- **Purpose:** carries the soft tyre of a model aeroplane's wheel and lets it turn on a fixed steel axle.
- **Datum:** the wheel's mid-plane; plus is the outer side.
- **Tyre:** 72 mm across and 19 mm wide, with a 21.6 mm bore and a recess in each face, 30.2 mm across and 0.9 mm deep. It is glued on.
- **Axle:** 3 mm, with fixed stops at +9.7 and −10.9 mm.
- **Inner side:** closed by a glued disc, 30 mm across, from −9.5 to −8.6 mm, with a 5.8 mm bore and a neck 7.4 mm across that reaches to −6.6 mm.
- **Load:** 24 N in a hard landing; dust and grass; no lubrication.
- **Quantity:** 60,000 a year.

At 24 N on a 3 mm axle, a plain bore 20.2 mm long sees only 24 / (3 × 20.2) = 0.4 MPa. PA6 runs dry on steel at that pressure, so no bearing is fitted. The bore is 3.2 mm, and the hub has 0.2 mm of end play at each stop.

The part is one injection moulding: an outer face, a barrel and a sleeve, with walls of about 0.9 mm round the barrel. The 22 mm barrel is slightly larger than the tyre's bore and grips it. A 30 mm flange fills the tyre's outer recess. The inner side stays open, so the tyre slides on from there and the core draws out.

The sleeve is 5.6 mm across and centres the closing disc. It ends at −10.7 mm, beyond the tyre, so that only its small end face can rub on the stop. The outer face is dished by 2 mm.

The model, in CadQuery:

```python
"""Hub. A dished face with a barrel for the tyre and a sleeve that runs on the axle."""

import math
import cadquery as cq

TYRE_W = 19
HUB_D = 30
HUB_BARREL = 22
HUB_WALL = 0.9
SLEEVE_OD = 5.6
HUB_BORE = 3.2
HUB_IN = 10.7


def tan(degrees):
    return math.tan(math.radians(degrees))


face, back, w, draft = TYRE_W / 2, HUB_WALL - TYRE_W / 2, HUB_WALL, (TYRE_W - 2 * HUB_WALL) * tan(0.6)
barrel, sleeve, dish = HUB_BARREL / 2, SLEEVE_OD / 2, TYRE_W / 2 - 2

points = [
    (HUB_BORE / 2, -HUB_IN), (sleeve - 0.3, -HUB_IN), (sleeve, 0.3 - HUB_IN), (sleeve, back + 2),
    (sleeve + draft, dish - w), (barrel - w - draft, dish - w), (barrel - w, back),
    (barrel - draft, back), (barrel, face - w), (HUB_D / 2, face - w), (HUB_D / 2, face),
    (barrel - 0.6, face), (barrel - 1.6, dish), (sleeve + 0.6, dish), (sleeve + 0.2, face),
    (HUB_BORE / 2, face),
]
profile = (
    cq.Sketch()
    .polygon(points + points[:1])
    .vertices(cq.selectors.BoxSelector((0, dish - w - 0.01, -1), (HUB_D, dish + 0.01, 1)))
    .fillet(0.5)
    .reset()
)
hub = cq.Workplane("XZ").placeSketch(profile).revolve(360, (0, 0, 0), (0, 1, 0))

result = hub
```
